An installer must be able to reverse a valve drive's signal from outside its closed housing. A small rotary switch on the mains board does this; we need the piece that turns it with a screwdriver.

Datum: the switch's axis and the board's top face.
- Switch: 7.2 mm square, 3 mm high. Its rotor has a slot 2.4 x 1 mm, 1.4 mm deep. In "normal" the slot points squarely at the board's nearest edge; "reversed" is 36° anticlockwise.
- Board: 1.6 mm thick, with that straight edge 4.5 mm from the axis. The housing's wall is 7.1 mm from the axis on the same side.
- Cover: outer face at 22.4 mm, with a 10.3 mm hole. Below the hole is a 12.4 mm bore from 17.2 to 20.2 mm for an O-ring of 1.5 mm section.

Neither a hard push nor turning too far may load the switch. The housing is IP54 and has no earth wire. Volume is 10,000 a year.

The switch is too weak for a screwdriver, so the board takes the forces. A skirt of 13.6 mm diameter stands on the board round the switch and carries any push. The centre pin ends 0.3 mm above the switch, and only its blade, 2.2 x 0.9 mm, enters the slot, by 1.1 mm.

A tab on the skirt hangs over the board's edge, as deep as the board is thick. It spans 36° and meets the edge in both settings, so turning too far loads the board and not the rotor.

The head is 10 mm across and flush with the cover, with a cross slot 1.5 mm deep. In the 12.4 mm bore it leaves 1.2 mm for the 1.5 mm O-ring, a squeeze of 20%. A 12 mm collar below carries the ring and cannot pass the cover's hole.

It is injection moulded in glass-filled, flame-retardant PA6: stiff enough for the thin blade, and insulating between the mains board and the user's hand.

CAD program (FreeCAD, mm):

```python
"""Direction knob, drawn about the switch's axis. The board's top face is at z = 71.6, the cover is above it, and the board's nearest edge lies toward +x."""

import math
import FreeCAD as App
import Part
from FreeCAD import Vector

UNIT_WALL = 2.2
UNIT_TOP = 94
KNOB_D = 10
KNOB_COLLAR = UNIT_TOP - UNIT_WALL - 2.2
SKIRT_R, DETENT = (5.6, 6.8), 36  # the knob's skirt, and the switch's step
BOARD_Z, BOARD_T, SWITCH_H = 70, 1.6, 3

ORIGIN, X_AXIS, Z_AXIS = Vector(0, 0, 0), Vector(1, 0, 0), Vector(0, 0, 1)


def drafted(x, y, z0, z1, angle):
    """A block of half sizes x and y from z0 down to z1; its sides lean in by angle on the way."""
    depth = z0 - z1
    lean = depth * math.tan(math.radians(angle))
    block = Part.makeWedge(-x, 0, -y, -y + lean, -x + lean, x, depth, y, y - lean, x - lean)
    block.rotate(ORIGIN, X_AXIS, -90)  # the wedge narrows along y: point it down
    block.translate(Vector(0, 0, z0))
    return block


def turned(*profile):
    """Points (r, z) revolved about z."""
    points = [Vector(r, 0, z) for r, z in profile]
    return Part.Face(Part.makePolygon(points + points[:1])).revolve(ORIGIN, Z_AXIS, 360)


def arc_band(r0, r1, a0, a1, z0, z1, angle):
    """A ring's sector from z0 down to z1; its sides lean in by angle on the way."""
    lean = (z0 - z1) * math.tan(math.radians(angle))
    band = turned((r0, z0), (r1, z0), (r1 - lean, z1), (r0 + lean, z1))
    band.rotate(ORIGIN, Z_AXIS, a1 + 180)  # keeps the seam away from the sector
    size = 2 * r1
    for y, tilt, turn in ((0, angle, a0), (-size, -angle, a1)):
        side = Part.makeBox(size, size, 2 * size, Vector(0, y, -size))
        side.rotate(ORIGIN, X_AXIS, tilt)
        side.rotate(ORIGIN, Z_AXIS, turn)
        side.translate(Vector(0, 0, z0))
        band = band.common(side)
    return band


SWITCH_Z = BOARD_Z + BOARD_T

(inner, outer), under, tip = SKIRT_R, KNOB_COLLAR, SWITCH_Z + SWITCH_H + 0.3
stem = [(0, tip), (1.3, tip), (1.6, under + 1.6), (3.4, under + 1.6), (3.5, under - 1.5)]
skirt = [(inner - 0.3, under - 2.2), (inner, SWITCH_Z), (outer, SWITCH_Z), (outer - 0.2, under - 1.3), (6.05, under - 1.3), (6, under)]  # stands on the board, round the switch
knob = turned(*stem, *skirt, (KNOB_D / 2, under), (KNOB_D / 2 - 0.04, UNIT_TOP - 0.3), (KNOB_D / 2 - 0.3, UNIT_TOP), (0, UNIT_TOP))
blade = drafted(1.1, 0.45, tip, tip - 1.4, 1)
tab = arc_band(*SKIRT_R, -DETENT, 0, SWITCH_Z, BOARD_Z, 1)  # a tab meets the board's edge in both settings
knob = knob.fuse(blade).fuse(tab).removeSplitter()
for x, y in ((0.55, 3.2), (2, 0.55)):
    knob = knob.cut(drafted(x, y, UNIT_TOP, UNIT_TOP - 1.5, 3))

result = knob.removeSplitter()
Part.show(result)
```
